Three servo motors stick out behind the gearbox in a robot's elbow. Design the hood over them.

Datum: the forearm's axis on the gearbox's flat rear face; x to the robot's left, y up, z back.
- Motors: 90 square, centred at (54, 41), (-41, 54) and (-54, -41), reaching back to z 181. Their leads loop back to z 255. The plate that carries them lies on the gearbox's rear face; it is 20 thick, with corners at (-106, 84), (-88, 106), (88, 106), (104, 84), (104, 0), (96, -56), (-9, -56), (-9, -104) and (-106, -104).
- Gearbox edge: x from -124 to 122, top at y 114.
- Screws: three M6 x 50 come through the gearbox at (-111, 99), (109, 99) and (113, -32), and stand 11 mm out of its rear face.
- Left of x = -3, a gear case below reaches up to y -44, but as far as x = 13 only to y -48.
- Right of that, another cover meets the hood along (z, y) = (0, -99), (102, -90), (170, -46), (257, -45). It comes off first, sideways.

The hood must then slide straight back over the motors. Customers fix equipment of up to 5 kg to its right flank. It guards against knocks and needn't seal. Sixty a year.

The hood is a deep box with a stepped floor and thick spots for threads. As a sand casting in A356 it is one piece, and sixty a year justify a pattern but no die.

Walls are 6 mm. The outside follows the gearbox's width, 246, and the roof's inner face passes 8 mm over the highest motor. The back slopes in toward z 284, which leaves room for the leads. The front is fully open, so nothing catches when the hood slides back.

On the left the floor lies at y -42, just over the gear case, and steps down to a lip at its inner edge. On the right the edge follows the other cover's line with a 2 mm gap, so two rough castings never touch.

Only the front face is milled. Three M6 screws come through the gearbox into bosses 17 across. On the right flank two pads thicken the wall to 10 mm, each with two M8 threads 80 apart for customers' equipment.

A sand casting needs 2 mm of room, and three places are shaped to give it. At 6 mm the roof would pass only 1 mm over the motors' plate, so above the plate, from x -90 to 90 and z 0 to 22, it is thinned from inside to 5 mm. The lip's underside lies at y -46; 1 mm lower, it would pass only 1 mm over the gear case's wall. From z 22 to 78 the floor's inner edge is cut back to x -7, as at x -9 it would touch the lowest motor, whose side is at -54 + 45 = -9.

The part in CadQuery (millimetres):

```python
"""Elbow hood.

The origin lies on axis 3, about which the elbow turns; x runs to the left, y back and z up. The brief's datum is at (0, -92, 170).
Motor 3 turns the elbow and sits under the other cover."""

import math
import cadquery as cq

ELBOW_OFFSET = 170
DRILL_POINT = 118
UPPER_PROFILE = ((-92, 283), (101, 283), (151, 252), (192, 156), (176, 60), (-92, 30))  # y, z
HOOD_RIGHT, HOOD_STEP, HOOD_LEFT, HOOD_EDGE, HOOD_FLOOR, HOOD_WALL = -200, -124, 122, -3, 128, 6
HOOD_FRONT = -92
BEHIND_PLATE = -70  # y, behind the plate of the wrist motors
HOOD_SCREWS = ((-111, 99), (109, 99), (113, -32))  # x, z from axis 4
HOOD_SEAM = ((-92, -66), (155, -94), (220, -52), (240, 40), (238, 74), (165, 125), (78, 124), (10, 80), (-92, 71))
HOOD_GAP = 2  # the cover of motor 3 comes off sideways, then the hood slides back over that motor
HOOD_PADS = ((-52, 208), (-54, 124))  # y, z: seats for a user's equipment
HOOD_FEEDS = tuple((HOOD_STEP + HOOD_WALL / 2 + 2, z - ELBOW_OFFSET) for _, z in HOOD_PADS)  # inside, the wall is as thick as the pads from them to their risers
HOOD_LIP = ((HOOD_EDGE, 12), (-20, 170), (HOOD_FLOOR - 4, HOOD_FLOOR + 2))  # x, y, z; over the wall of axis 3


def block(xs, ys, zs):
    return cq.Workplane("XY", origin=(xs[0], ys[0], zs[0])).box(xs[1] - xs[0], ys[1] - ys[0], zs[1] - zs[0], centered=False)


def side(x):
    return cq.Workplane("YZ", origin=(x, 0, 0))


front = cq.Workplane("XZ", origin=(0, HOOD_FRONT, ELBOW_OFFSET))

# The outside, with the pads
hood = side(HOOD_STEP).polyline(UPPER_PROFILE).close().extrude(HOOD_LEFT - HOOD_STEP)
hood = hood.edges().filter(lambda e: e.Center().y > -90 and e.Center().z > 100).fillet(12)
hood = hood.cut(block((HOOD_EDGE, 200), (-100, 300), (0, HOOD_FLOOR)))
pads = (
    side(HOOD_STEP)
    .pushPoints([(y + 22, z) for y, z in HOOD_PADS])
    .rect(108, 30)
    .extrude(-4)
    .edges("|X")
    .fillet(5)
)
hood = hood.union(pads)

# The room inside, open at the front
room_front = HOOD_FRONT - 1 - HOOD_WALL
room = (
    side(HOOD_STEP + HOOD_WALL)
    .polyline([(room_front, 283), *UPPER_PROFILE[1:-1], (room_front, 30)])
    .close()
    .offset2D(-HOOD_WALL, "intersection")
    .extrude(HOOD_LEFT - HOOD_STEP - 2 * HOOD_WALL)
)
room = room.edges().filter(lambda e: e.Center().z > 200 and e.Center().y > -90).fillet(7)
room = room.cut(block((HOOD_EDGE - HOOD_WALL, 200), (BEHIND_PLATE, 300), (0, HOOD_FLOOR + HOOD_WALL)))
room = room.union(block((HOOD_EDGE - 10, HOOD_EDGE), (-93, 150), (30, HOOD_FLOOR)))
hood = hood.cut(room)

# The lip, the feeds and the screw bosses
hood = (
    hood.union(block(*HOOD_LIP))
    .union(front.pushPoints(HOOD_FEEDS).rect(HOOD_WALL + 4, 30).extrude(-12))
    .union(front.pushPoints(HOOD_SCREWS).circle(17 / 2).extrude(-22))
)

# The seam to the cover of motor 3
seam = (
    side(HOOD_RIGHT)
    .polyline(HOOD_SEAM)
    .close()
    .offset2D(HOOD_GAP, "intersection")
    .extrude(HOOD_EDGE + HOOD_GAP - HOOD_RIGHT)
)
hood = hood.cut(seam)

(_, lip_edge), (lip_front, lip_rear), (lip_bottom, lip_top) = HOOD_LIP  # the floor steps down to the lip with an even wall
along = (lip_front + HOOD_WALL, lip_rear - HOOD_WALL)
hood = (
    hood.cut(block((HOOD_EDGE - HOOD_WALL, lip_edge - HOOD_WALL), along, (lip_top, HOOD_FLOOR + HOOD_WALL)))
    .cut(block((HOOD_EDGE - HOOD_WALL, HOOD_EDGE + HOOD_GAP), along, (lip_bottom, lip_top)))
    # room between the roof and the motors' plate
    .cut(block((-90, 90), (-93, BEHIND_PLATE), (ELBOW_OFFSET + 106, ELBOW_OFFSET + 106 + HOOD_GAP)))
    # and between the floor's edge and the lowest motor
    .cut(block((HOOD_EDGE - HOOD_WALL, HOOD_EDGE - HOOD_WALL + HOOD_GAP), (BEHIND_PLATE, along[0]), (HOOD_FLOOR, HOOD_FLOOR + HOOD_WALL)))
)

# M6 taps, 13 deep, for the hood's screws
core = 5 / 2
point = core * math.tan(math.radians(90 - DRILL_POINT / 2))
tap = (
    cq.Workplane("XY")
    .polyline([(0, 0), (3, 0), (3, 13), (core, 13), (core, 16), (0, 16 + point)])
    .close()
    .revolve(360, (0, 0, 0), (0, 1, 0))
)
for x, z in HOOD_SCREWS:
    hood = hood.cut(tap.translate((x, HOOD_FRONT, ELBOW_OFFSET + z)))

# M8 taps through the pads
pad_taps = (
    side(HOOD_STEP - 4)
    .pushPoints([(y + dy, z) for y, z in HOOD_PADS for dy in (-18, 62)])
    .circle(8 / 2)
    .extrude(HOOD_WALL + 4)
)
result = hood.cut(pad_taps)
```
